- The arm of a cam lock that swings behind a frame lip and holds a locker door shut.
- Datum: its seat, the rear face of a 15.8 mm collar, on the lock's axis. Rearward is positive.
- Drive: a square shaft, 6.9 mm with 1 mm corners, that ends 1.7 mm behind the seat. An M4 screw with a 10.2 mm toothed washer must clamp the arm, not the shaft.
- Lip: edge 25 mm above the axis, rear face at 7 mm. Overlap at least 4 mm. The seat can move 0.3 mm forward.
- Load: the lip pushes rearward with 100 N, taken at 27.5 mm from the axis.
- It must pass, end first, through a door hole with flats 16.0 mm apart.
- Frames vary a little, so the tip should find its way behind the lip.
- Indoors, 200,000 a year.

The lip lies 7 mm behind the seat, so the arm is cranked by 8 mm. Its catching face then clears the lip by 0.7 to 1 mm. It is 2 mm S355 strip, pierced, trimmed and bent in a progressive die, then zinc plated.

Two millimetres also puts the back 0.3 mm beyond the shaft's end, so the screw clamps it. The arm is 15.5 mm wide and reaches 33.5 mm. At the washer's edge the load gives 100 × (27.5 − 5.1) = 2,240 N mm; on a 14.8 mm wide section that is about 226 MPa. Beside the square hole the bare strip would see 510 MPa, so the clamping must help, which needs a test.

The first bend starts about 9.4 mm from the axis, outside the collar, so the hub seats flat. A 35° bevel, 1.8 mm wide, is ground across the tip's front and along the front of both side edges, from 23 mm out to the tip. Between the bevels 6.7 mm of flat face overlaps the lip. The sides need theirs because the arm swings in sideways: the side corner that first passes the lip's edge, about 54° before upright, is 31.7 mm out, where a bevel across the tip alone has no depth. A lip that sits more than 0.7 to 1 mm too far back would stop that square corner. The side bevel is 1.26 mm deep there, so it leads in a lip up to 1.9 to 2.2 mm too far back. As the arm comes upright, the lip's edge runs down its side to 23.8 mm out, which is why the bevel starts at 23 mm.

The part in CadQuery (millimetres):

```python
"""Cam."""

from math import radians, tan
import cadquery as cq

SQUARE = 7
SQUARE_R = 1
CAM_W, CAM_T, CAM_REACH, CAM_TIP_R = 15.5, 2, 33.5, 17.5
HUB_R, HUB_TAPER_Y = 7, 9
CRANK, CRANK_Y, CRANK_ANGLE, CAM_BEND_R = 8, 11.6, 80, 1.6
BEVEL_L, BEVEL_ANGLE = 1.8, 35
SIDE_BEVEL_Y = 23  # from here to the tip, the side edges are bevelled too


def cam_outline(reach=CAM_REACH):
    side = reach - CAM_TIP_R + (CAM_TIP_R**2 - CAM_W**2 / 4) ** 0.5
    return (
        cq.Workplane("XY")
        .moveTo(HUB_R, 0)
        .lineTo(CAM_W / 2, HUB_TAPER_Y)
        .lineTo(CAM_W / 2, side)
        .threePointArc((0, reach), (-CAM_W / 2, side))
        .lineTo(-CAM_W / 2, HUB_TAPER_Y)
        .lineTo(-HUB_R, 0)
        .threePointArc((0, -HUB_R), (HUB_R, 0))
        .close()
    )


# Bend corners of the cranked strip, as (y, z)
miter = CAM_T / 2 * tan(radians(CRANK_ANGLE / 2))
crank_end = CRANK_Y + CRANK / tan(radians(CRANK_ANGLE))
lower_outer = (CRANK_Y + miter, 0)
lower_inner = (CRANK_Y - miter, CAM_T)
upper_inner = (crank_end + miter, CRANK)
upper_outer = (crank_end - miter, CRANK + CAM_T)


def bend_edge(corner):
    return cq.selectors.NearestToPointSelector((0, *corner))


strip = (
    cq.Workplane("YZ")
    .polyline([
        (-HUB_R, 0),
        lower_outer,
        upper_inner,
        (CAM_REACH - BEVEL_L, CRANK),
        (CAM_REACH, CRANK + BEVEL_L * tan(radians(BEVEL_ANGLE))),
        (CAM_REACH, CRANK + CAM_T),
        upper_outer,
        lower_inner,
        (-HUB_R, CAM_T),
    ])
    .close()
    .extrude(CAM_W, both=True)
    .edges(bend_edge(lower_inner) + bend_edge(upper_inner))
    .fillet(CAM_BEND_R)
    .edges(bend_edge(lower_outer) + bend_edge(upper_outer))
    .fillet(CAM_BEND_R + CAM_T)
)

# 0.1 mm wider than the square shaft
square = cq.Workplane("XY").rect(SQUARE, SQUARE).extrude(CRANK + CAM_T).edges("|Z").fillet(SQUARE_R)

# The arm swings in sideways, so the tip's bevel also runs along the front of each side edge
side_bevel = (
    cq.Workplane("XZ", origin=(0, SIDE_BEVEL_Y, 0))
    .polyline([
        (CAM_W / 2 - BEVEL_L, CRANK),
        (CAM_W / 2 + BEVEL_L, CRANK),
        (CAM_W / 2 + BEVEL_L, CRANK + 2 * BEVEL_L * tan(radians(BEVEL_ANGLE))),
    ])
    .close()
    .extrude(SIDE_BEVEL_Y - CAM_REACH)  # negative, toward the tip
)

result = (
    strip.intersect(cam_outline().extrude(CRANK + CAM_T))
    .cut(square)
    .cut(side_bevel)
    .cut(side_bevel.mirror("YZ"))
)
```
